In a vibraphone, a compression spring pushes a felt damper up against the bars, and this part sets its preload by hand. It runs on a vertical M6 stud fixed in a bracket's floor, with a 5.2 mm high nut at the stud's foot. The spring, 26 mm outside and of 3 mm wire, stands on this part with its lower end 23 mm above the floor. It presses with 140 N at rest and 224 N when the pedal is down. The bracket is 66 mm wide inside and open at both ends. The spring must stay centred on the stud. 300 a year.

Fingers have to turn this under a 140 N spring. Friction in the thread and under the spring comes to about 0.5 N·m, so a 28 mm rim asks for some 35 N at its edge, which a hand can give if the rim has grip. Oily fingers would slip on a smooth rim, so this one has a straight knurl of 1 mm pitch: 88 grooves, 0.4 mm deep, rolled before the part is cut off the bar. The rim is turned to about 27.7 mm first, as the rolling raises its crests to 28 mm. The rim is 6 mm thick, and its crests stand 1 mm outside the spring all round, the bottoms of the grooves 0.6 mm.

Above it a spigot, 19.5 mm in diameter and 5 mm high, enters the spring's 20 mm bore with 0.25 mm of play a side and keeps it centred. The M6 thread runs through both, 11 mm in all, which steadies the part on the stud.

I choose brass because it turns smoothly on a steel stud without seizing. It is turned and knurled from bar in one setting, as every surface is centred on the thread, and tumbled.

CAD program (FreeCAD, mm):

```python
"""Spring nut. Sets the preload, and its spigot centres the spring.

The rim has a straight knurl for the fingers. z = 0 is the rim's underside,
17 mm above the bracket's floor; z points up, toward the spring.
"""

import FreeCAD as App
import Part
from FreeCAD import Vector

SPRING_D = 26
SPRING_WIRE = 3
NUT_T = 6

SPIGOT_D, SPIGOT_L, NUT_D = SPRING_D - 2 * SPRING_WIRE - 0.5, 5, 28
BORE_D = 6
KNURL_COUNT, KNURL_DEPTH = 88, 0.4  # 1 mm pitch round the rim, 90 degree grooves

rim = Part.makeCylinder(NUT_D / 2, NUT_T)
spigot = Part.makeCylinder(SPIGOT_D / 2, SPIGOT_L, Vector(0, 0, NUT_T))
bore = Part.makeCylinder(BORE_D / 2, NUT_T + SPIGOT_L)

r = NUT_D / 2
profile = Part.makePolygon([
    Vector(r + KNURL_DEPTH, 0, 0),
    Vector(r, KNURL_DEPTH, 0),
    Vector(r - KNURL_DEPTH, 0, 0),
    Vector(r, -KNURL_DEPTH, 0),
    Vector(r + KNURL_DEPTH, 0, 0),
])
groove = Part.Face(profile).extrude(Vector(0, 0, NUT_T))
grooves = [
    groove.rotated(Vector(0, 0, 0), Vector(0, 0, 1), i * 360 / KNURL_COUNT)
    for i in range(KNURL_COUNT)
]

result = rim.cut(grooves).fuse(spigot).cut(bore).removeSplitter()
Part.show(result)
```
